Some users of a vacuum pump flush its electrical room with dry nitrogen; the rest need that port shut. This part shuts it, and comes off when a gas connection is to be fitted.

- The port is a 4 mm hole in the middle of a flat on the pump's base, 48 mm high and 56 mm wide.
- Around it are four M4 threads, 9 mm deep, at the corners of a 25 mm square.
- M4 cap screws with spring washers 7 mm across and 1.2 mm thick are used.
- The flat is smooth and has no seal groove.
- Vacuum behind, atmosphere in front; traces of corrosive process gas may reach the inner face.
- Surroundings 0 to 40 °C.
- 400 are needed a year.

Closing a 4 mm hole takes little strength, so the seal and the screws set the size. The blank is a 304 disc, 46 mm across and 5 mm thick, which resists the process gas. It is turned, then grooved and drilled.

The base's flat is plain, so the groove has to be here. It runs from 14 to 19.4 mm across and is 1.5 mm deep, which squeezes a 2 mm O-ring by 25%. It lies inside the four 4.5 mm screw holes, so the screws need no seals of their own.

The screws stand 17.7 mm from the centre, and their washers reach 21.2 mm. The disc's 23 mm radius supports them fully and stays 1 mm inside the flat's upper and lower edges.

With an M4 x 12 screw, 12 − 5 − 1.2 = 5.8 mm of thread is engaged, and the tip stays clear of the bottom of the 9 mm thread.

The model, in OpenSCAD:

```openscad
// Purge blank.

$fn = 96;

EDGE = 0.3;  // broken corners of turned pieces
CLEAR = 4.5;  // clearance hole for M4
GLAND = [2.7, 1.5];  // O-ring cord 2: groove width, depth
PURGE_PITCH = 25;  // side of the square of screws
PURGE_SEAL = 14;  // inside diameter of the groove
PURGE_D = 46;
PURGE_T = 5;
eps = 0.01;


module square_of(pitch) {
    for (x = [-1, 1], y = [-1, 1])
        translate([x * pitch / 2, y * pitch / 2, 0])
            children();
}

// A ring groove in the lower face, to be subtracted.
module groove(inside, outside, depth) {
    translate([0, 0, -eps])
        difference() {
            cylinder(d = outside, h = depth + eps);
            translate([0, 0, -eps])
                cylinder(d = inside, h = depth + 3 * eps);
        }
}

// A turned disc with its outer corners broken.
module disc(d, length, edge = EDGE) {
    rotate_extrude()
        polygon([
            [0, 0],
            [d / 2 - edge, 0],
            [d / 2, edge],
            [d / 2, length - edge],
            [d / 2 - edge, length],
            [0, length]
        ]);
}


difference() {
    disc(PURGE_D, PURGE_T);
    groove(PURGE_SEAL, PURGE_SEAL + 2 * GLAND[0], GLAND[1]);
    square_of(PURGE_PITCH)
        translate([0, 0, -eps])
            cylinder(d = CLEAR, h = PURGE_T + 2 * eps);
}
```
